An outrunner motor on a drone needs a fixed core that holds its stator and bearings. Heights count from the face it stands on.

- Mount below: M4 threads at (±15, ±22.5) from the axis.
- Stator: 66.04 mm bore, stack from 14 to 30 mm. Its coils reach down to 10.5 mm, between radii of 37 and 46 mm.
- Two bearings, 12 x 28 x 8 mm, the lower from 3 to 11 mm, with a 12 mm spacer between their inner rings.
- Rotor: a ring 104 mm outside, starting at 11 mm. Its cap runs on the upper bearing's inner ring at 31 mm.
- Three phase leads drop from the coils at a radius of about 40 mm.
- Loads: 210 N of lift, entering from under the lower bearing; 8 N m of torque on the stator.
- Cooling air must reach the coils.
- 720 a year.

Everything that matters here is round and must share one axis, so I turn the part from 6061 and mill only the holes.

The core is 66 mm across and 31 mm high. A step of 70 mm under the stator sets its height, and the stator is glued on. Both bearing seats are 27.98 mm for a light press. Between them a 24 mm bore leaves a 12 mm long shoulder. Lift pushes the lower bearing up against that shoulder, so the press fit does not carry it.

A 101 mm flange, from 6 to 9 mm high, shields the motor from below and stays 1.5 mm under the coils. Twelve 10 mm holes at radius 42 let air in and the leads out.

Four screws sit in 8 mm counterbores; peak torque puts 8 / (4 x 0.027) = 74 N of shear on each. Six 13 mm through holes lighten the core and leave 3 mm to the bearing seats.

The model, in build123d:

```python
"""Motor base; the face that it stands on lies at z = 42."""

import math
from build123d import *

CLEAR = {2.5: 2.9, 3: 3.4, 4: 4.5, 5: 5.5, 6: 6.6}
LEAD_IN = 0.5
POD_BOX_Z = (17, 42)
MOTOR_SCREWS = [(x, y) for x in (15, -15) for y in (22.5, -22.5)]
BASE_FLANGE_D, BASE_FLANGE_Z, BASE_TOP = 101, (48, 51), 73
STATOR_BORE = 66
STATOR_Z = (56, 72)
STATOR_SEAT = 70
BEARING, BEARING_Z, BEARING_SHOULDER, BEARING_PRESS = (12, 28, 8), (45, 65), 24, 0.02  # 6001
BASE_POCKETS, BASE_POCKET_D = [(23.5, a) for a in (-20, 20, 90, 160, 200, 270)], 13
BASE_VENTS, BASE_VENT_R, BASE_VENT_D, BASE_SCREW_Z, BASE_COUNTERBORE = 12, 42, 10, 52, 8


def polar(r, angle):
    return r * math.cos(math.radians(angle)), r * math.sin(math.radians(angle))


HANG = (Align.CENTER, Align.CENTER, Align.MAX)


def bore(d, depth):
    """A hole down from each place of the piece that is being built."""
    Cylinder(d / 2, depth, align=HANG, mode=Mode.SUBTRACT)


def section(points, plane=Plane.XZ):
    with BuildSketch(plane) as sketch:
        with BuildLine():
            Polyline(*points, close=True)
        make_face()
    return sketch.sketch


hub, flange, ring, (low, high) = STATOR_BORE / 2, BASE_FLANGE_D / 2, (BEARING[1] - BEARING_PRESS) / 2, BEARING_Z
with BuildPart() as base:
    revolve(section([(ring + LEAD_IN, POD_BOX_Z[1]), (hub, POD_BOX_Z[1]), (hub, BASE_FLANGE_Z[0]), (flange, BASE_FLANGE_Z[0]), (flange, BASE_FLANGE_Z[1]),
                     (STATOR_SEAT / 2, BASE_FLANGE_Z[1]), (STATOR_SEAT / 2, STATOR_Z[0]), (hub, STATOR_Z[0]), (hub, BASE_TOP - LEAD_IN), (hub - LEAD_IN, BASE_TOP),
                     (ring + LEAD_IN, BASE_TOP), (ring, BASE_TOP - LEAD_IN), (ring, high), (BEARING_SHOULDER / 2, high), (BEARING_SHOULDER / 2, low + BEARING[2]),
                     (ring, low + BEARING[2]), (ring, POD_BOX_Z[1] + LEAD_IN)]), Axis.Z)
    with Locations(*[(x, y, BASE_TOP) for x, y in MOTOR_SCREWS]):
        bore(BASE_COUNTERBORE, BASE_TOP - BASE_SCREW_Z)
        bore(CLEAR[4], BASE_TOP)
    with Locations(*[(*polar(*p), BASE_TOP) for p in BASE_POCKETS]):
        bore(BASE_POCKET_D, BASE_TOP)
    with Locations((0, 0, BASE_TOP)):
        with PolarLocations(BASE_VENT_R, BASE_VENTS):
            bore(BASE_VENT_D, BASE_TOP)

result = base.part
```
